Each corner leg of a small walking robot swings on a post built round an M3 steel screw of class 8.8 that stands out from the body's side plate. This part surrounds the screw and fills the 19.55 mm between two M3 nuts, 5.5 mm across flats, the first of which is tight against the plate's washer; its length sets how far out the leg runs. The nuts squeeze it with about 830 N. A jammed leg adds an estimated 1.5 N m of bending at the end nearest the plate. The yearly need is 40, for dry indoor use.

The screw alone is too slender for 1.5 N m, so the sleeve has to work as a beam as well as a spacer. Thick drawn brass tube, half-hard C260 with 360 MPa yield, is close to the finished shape: it needs only drilling through to 3.2 mm, to slide over the screw, and facing to length. The faces are square and unchamfered, so the ring keeps its full width.

The outside is 4.5 mm, which stays within the nut's flats. The ring area is 7.9 mm², so clamping puts 105 MPa on it. The section modulus is 6.66 mm³, so above 105 × 6.66 = 700 N mm, or 0.7 N m, the joint starts to open on the pulled side, and only the pressed side still bears. Under about 830 N the pressed edge reaches 360 MPa with half the ring open, at 360 × 6.66 / 2 = 1200 N mm, or 1.2 N m, so the sleeve alone falls short of 1.5 N m. The screw bends with it, and its 2.39 mm core takes at least another 0.4 N m. Together they bear about 1.6 N m. That is a thin margin, so a jam needs a test. A 4 mm tube has a modulus of 3.7 mm³ and would reach about 400 MPa from bending alone.

The length is 19.55 mm, straight from the gap between the nuts.

The part in FreeCAD (millimetres):

```python
"""Post sleeve."""

import FreeCAD as App
import Part
from FreeCAD import Vector

TUBE_D = 4.5
TUBE_BORE = 3.2
POST_SLEEVE = 19.55  # sets how far out the leg runs
length = POST_SLEEVE

tube = Part.makeCylinder(TUBE_D / 2, length)
bore = Part.makeCylinder(TUBE_BORE / 2, length + 2, Vector(0, 0, -1))

result = tube.cut(bore)
Part.show(result)
```
